The installer lays eight wires into this piece, trims them, and the jack's covers then press it onto the terminals. UL 94 V-0, 500,000 a year.

Use y from the port's face and z from the nose's underside. When home, it rests on a block at y = 16.8. The housing surrounds it as far back as y = 17.7, with an opening 13 wide from z = 0.9 to 15.2; above the cap a shelf runs on from there, its underside at z = 15.2. Terminal blades, 0.4 x 2.2, stand out of the block to y = 20.1, at x = ±4.4 and z = 3.85, 6.65, 9.45 and 12.25. The wires, 0.95 to 1.55 over the insulation, must cross them 1.5 to 2 from their tips. The block has notches open to the front and rear: 5.7 wide at z = 0.9 to 2.85, and 4.7 wide at z = 13.25 to 15.2.

The covers push with 240 N in all, at z = 4.1 and 15.1, x = ±4.4 to ±5.5, from y = 21.65. Between them is a width of 15. The four pairs arrive through the middle from behind.

Two things matter: the wires must stay put while they are trimmed, and the cap must be square before it meets the blades.

I mould it in glass-filled PBT, V-0, stiff enough for the 240 N. It is 11.8 wide and 4.8 deep. A passage of 6.2 x 10.6 opens onto eight slots, 1.6 wide and 2.2 deep, whose round ends put the wires' centres at y = 18.2 to 18.5. At the outer ends nibs 0.9 apart pinch the insulation. A pocket of 0.8 x 2.45 crosses each slot for its blade, with a funnel in front.

Two tongues reach 4.8 forward into the notches. The blades stand out only 3.3, so the tongues guide first. They are 5.5 and 4.5 wide, which prevents upside-down fitting. The lower rear edge is bevelled up to z = 4.1, so that the lower cover pushes there and not further down.

The model, in FreeCAD:

```python
"""Wire cap."""

import FreeCAD as App
import Part
from FreeCAD import Vector
from math import cos, radians, sin, tan

DRAFT, PLAY, FIT, EDGE_R = 0.5, 0.05, 0.1, 0.25
SLOPE = tan(radians(DRAFT))
FACE_H = 16
BODY_H = 19.2
ROOM_Z = 1
ROOM_TOP = 15.1
AXIS_Z = BODY_H / 2
CORNER_R = 0.5
BOARD_Z = (ROOM_Z + ROOM_TOP) / 2
LEAD_IN = 0.25
IDC_W = 2.2
IDC_X, IDC_PITCH = 4.4, 2.8
IDC_Z = [BOARD_Z + (n - 1.5) * IDC_PITCH for n in range(4)]
IDC_HOLES = [(side * IDC_X, z) for side in (-1, 1) for z in IDC_Z]
BLOCK_END = 16.8
CAP_W, CAP_END, CAP_RELIEF, CAP_BEVEL = 11.8, 21.6, 1.2, 30
PASSAGE_W, PASSAGE_H = 6.2, 10.6
WIRE_SLOT, WIRE_DEPTH, NIB_GAP, NIB_T = 1.6, 2.2, 0.9, 0.4
POCKET_T, POCKET_W, POCKET_END = 0.8, 2.45, 20.3
TONGUE_L, LOWER_TONGUE_W, UPPER_TONGUE_W = 4.8, 5.5, 4.5
PASSAGE_Z, PASSAGE_TOP = BOARD_Z - PASSAGE_H / 2, BOARD_Z + PASSAGE_H / 2
TONGUES = [(LOWER_TONGUE_W, ROOM_Z, PASSAGE_Z), (UPPER_TONGUE_W, PASSAGE_TOP, ROOM_TOP)]
PUSH_RISE = ROOM_TOP - AXIS_Z  # the covers push on edges this far above and below the axis, with equal levers


def both_sides(half):
    """An outline, from the points of its right half."""
    return [*half, *[(-x, y) for x, y in reversed(half)]]


def rectangle(x0, x1, z0, z1, y, r):
    """A rectangle across the axis at y, with corners of radius r."""
    if not r:
        corners = [(x0, z0), (x1, z0), (x1, z1), (x0, z1), (x0, z0)]
        return Part.makePolygon([Vector(x, y, z) for x, z in corners])
    centres = [(x1 - r, z1 - r, 0), (x0 + r, z1 - r, 90), (x0 + r, z0 + r, 180), (x1 - r, z0 + r, 270)]
    arcs = [
        [Vector(x + r * cos(radians(a)), y, z + r * sin(radians(a))) for a in (start, start + 45, start + 90)]
        for x, z, start in centres
    ]
    edges = []
    for arc, following in zip(arcs, arcs[1:] + arcs[:1]):
        edges.append(Part.Arc(*arc).toShape())
        edges.append(Part.LineSegment(arc[2], following[0]).toShape())
    return Part.Wire(edges)


def bar(width, z0, z1, y0, y1, taper, r=0, x=0):
    """A bar along the axis, with these sizes at y0, that narrows by taper toward y1."""
    inset = abs(y1 - y0) * tan(radians(taper))
    x0, x1 = x - width / 2, x + width / 2
    start = rectangle(x0, x1, z0, z1, y0, r)
    end = rectangle(x0 + inset, x1 - inset, z0 + inset, z1 - inset, y1, r - inset if r else 0)
    return Part.makeLoft([start, end], True, True)


def prism(points, width):
    """A side outline (y, z), drawn out across the jack."""
    outline = Part.makePolygon([Vector(-width / 2, y, z) for y, z in [*points, points[0]]])
    return Part.Face(outline).extrude(Vector(width, 0, 0))


def slot(y, z, depth, height, width):
    """A slot with a round end, cut this deep into the face at y, across the jack."""
    x, r = -width / 2, height / 2
    y_arc = y + depth - r
    a, b = Vector(x, y, z - r), Vector(x, y_arc, z - r)
    c, d = Vector(x, y_arc, z + r), Vector(x, y, z + r)
    outline = Part.Wire([
        Part.LineSegment(a, b).toShape(),
        Part.Arc(b, Vector(x, y + depth, z), c).toShape(),
        Part.LineSegment(c, d).toShape(),
        Part.LineSegment(d, a).toShape(),
    ])
    return Part.Face(outline).extrude(Vector(width, 0, 0))


def blade_funnels(y, width):
    """A lead-in along each row of blades, in the face at y."""
    reach = IDC_Z[-1] - BOARD_Z + IDC_W / 2 + FIT
    points = both_sides([(width / 2 + LEAD_IN, 0), (width / 2, LEAD_IN)])
    outline = Part.makePolygon([Vector(IDC_X + u, y + v, BOARD_Z - reach) for u, v in [*points, points[0]]])
    funnel = Part.Face(outline).extrude(Vector(0, 0, 2 * reach))
    return [funnel, funnel.mirror(Vector(0, 0, 0), Vector(1, 0, 0))]


def wire_slots():
    """Eight slots, each crossed by the pocket for its terminal, and ending in flared nibs that pinch the wire."""
    y = BLOCK_END
    slots = []
    for z in IDC_Z:
        slots.append(slot(y, z, WIRE_DEPTH, WIRE_SLOT, CAP_W - 2 * NIB_T))
        slots.append(slot(y, z, WIRE_DEPTH - FIT, NIB_GAP, CAP_W))
        flare = [(y, z + PLAY - WIRE_SLOT / 2), (y + WIRE_DEPTH / 2, z), (y, z + WIRE_SLOT / 2 - PLAY)]
        slots.append(prism(flare, CAP_W))
    for x, z in IDC_HOLES:
        slots.append(bar(POCKET_T, z - POCKET_W / 2, z + POCKET_W / 2, BLOCK_END, POCKET_END, DRAFT, x=x))
    slots += blade_funnels(BLOCK_END, POCKET_T - FIT)
    return slots[0].multiFuse(slots[1:])


relief, edge = CAP_END - CAP_RELIEF, AXIS_Z - PUSH_RISE

# Tongues, which enter housing and block before the blades meet the cap, and fit one way round only
tongues = []
for width, z0, z1 in TONGUES:
    tongue = bar(width, z0, z1, BLOCK_END, BLOCK_END - TONGUE_L, DRAFT)
    tip = min(tongue.Faces, key=lambda face: face.CenterOfMass.y)
    tongues.append(tongue.makeChamfer(2 * LEAD_IN, tip.Edges))
cap = bar(CAP_W, ROOM_Z, ROOM_TOP, BLOCK_END, CAP_END, DRAFT, CORNER_R).multiFuse(tongues)
# Bevel up to the edge that the lower cover pushes on
cap = cap.cut(
    prism([(CAP_END - (edge - ROOM_Z) * tan(radians(CAP_BEVEL)), ROOM_Z), (CAP_END, ROOM_Z), (CAP_END, edge)], CAP_W)
)
# Passage for the pairs, which opens onto all eight slots
cap = cap.cut(bar(PASSAGE_W, PASSAGE_Z, PASSAGE_TOP, BLOCK_END, CAP_END, -DRAFT, EDGE_R))
cap = cap.cut(bar(PASSAGE_W + 2 * (relief - BLOCK_END) * SLOPE, 0, FACE_H, relief, CAP_END, -DRAFT))
cap = cap.cut(wire_slots())

result = cap.removeSplitter()
Part.show(result)
```
